Two thin contact leaves grip a 50.8 mm fuse ferrule from left and right, and need a steady extra push of about 50 N each from outside. Their common seat is a flat bridge, 46 x 31 mm, with four M6 screws on 15 x 13 mm; the ferrule's axis lies 47 mm in front of it. The leaves' feet lie on top of this part under the same screws, and pass their 50 A through it to the bridge. Their arms rise with outer faces 22.6 mm from the centre line, then bulge to 26.9 mm beside the ferrule's axis. Each closing spreads them about 2 degrees further for a moment. We need 600 a year, for dry indoor use.

One U-shaped strip can push on both leaves and share their screws. I laser-cut it from hard phosphor bronze, 32 x 1.5 mm, and bend it in a press brake. The current only crosses its clamped foot, 1.5 mm thick, so strength matters more than conductivity.

Each arm is 41 mm long and leans out 5 degrees. It therefore clears the leaf's straight part and presses only near its end, level with the ferrule's widest point. The arms are formed 3.5 degrees tighter than they sit, which provides the push. But arm and bend together give about 20 N per degree, so this makes 70 N, not the 50 asked: the 3.5 must come down to 2.5 degrees before any are made. At 50 N and a 46 mm lever the root then sees 50 x 46 x 6 / (32 x 1.5²) = 192 MPa. Spread 2.1 degrees more, it reaches about 353, still well below the strip's 550 yield. The 4 mm bend radius is over twice the thickness, so hard strip can take it.

The part in FreeCAD (millimetres):

```python
"""Backing spring."""

import FreeCAD as App
import Part
from FreeCAD import Vector
from math import cos, radians, tan

CLEAR_M6 = 6.6
BRIDGE_H = 38
CLIP_HOLES_X, CLIP_HOLES_Y = 15, 13
FUSE_H = 85
FERRULE_D = 50.8
FERRULE_R = FERRULE_D / 2
LEAF_T = 1.5
BACKING_W = 32
BACKING_T = 1.5
CLIP_BEND = 4
SPLAY = 5
CLIP_H = FUSE_H - BRIDGE_H
BACKING_ARM = 41
BACKING_X = (FERRULE_R + LEAF_T - CLIP_BEND) / cos(radians(SPLAY)) - (CLIP_H - BACKING_T - CLIP_BEND) * tan(radians(SPLAY))
BACKING = [(BACKING_X, 90 - SPLAY, CLIP_BEND), (BACKING_ARM, 0, 0)]  # one half


def bent_strip(rows, thickness, width, start=0):
    """A strip that starts on the XY plane at x = start and bends toward +z."""
    pieces = []
    at = App.Placement(Vector(start, 0, 0), App.Rotation())
    for flat, angle, radius in rows:
        box = Part.makeBox(flat, width, thickness, Vector(0, -width / 2, 0))
        pieces.append(box.transformed(at.toMatrix()))
        at = at * App.Placement(Vector(flat, 0, 0), App.Rotation())
        if angle:
            centre = Vector(0, 0, radius + thickness if angle > 0 else -radius)
            section = Part.Face(Part.makePolygon([
                Vector(0, -width / 2, 0),
                Vector(0, width / 2, 0),
                Vector(0, width / 2, thickness),
                Vector(0, -width / 2, thickness),
                Vector(0, -width / 2, 0),
            ]))
            bend = section.revolve(centre, Vector(0, -1, 0), angle)
            pieces.append(bend.transformed(at.toMatrix()))
            at = at * App.Placement(Vector(0, 0, 0), App.Rotation(Vector(0, -1, 0), angle), centre)
    return pieces[0].multiFuse(pieces[1:]).removeSplitter()


half = bent_strip(BACKING, BACKING_T, BACKING_W)
spring = half.fuse(half.mirror(Vector(0, 0, 0), Vector(1, 0, 0))).removeSplitter()
for x in (-CLIP_HOLES_X / 2, CLIP_HOLES_X / 2):
    for y in (-CLIP_HOLES_Y / 2, CLIP_HOLES_Y / 2):
        spring = spring.cut(Part.makeCylinder(CLEAR_M6 / 2, BACKING_T + 2, Vector(x, y, -1)))

result = spring
Part.show(result)
```
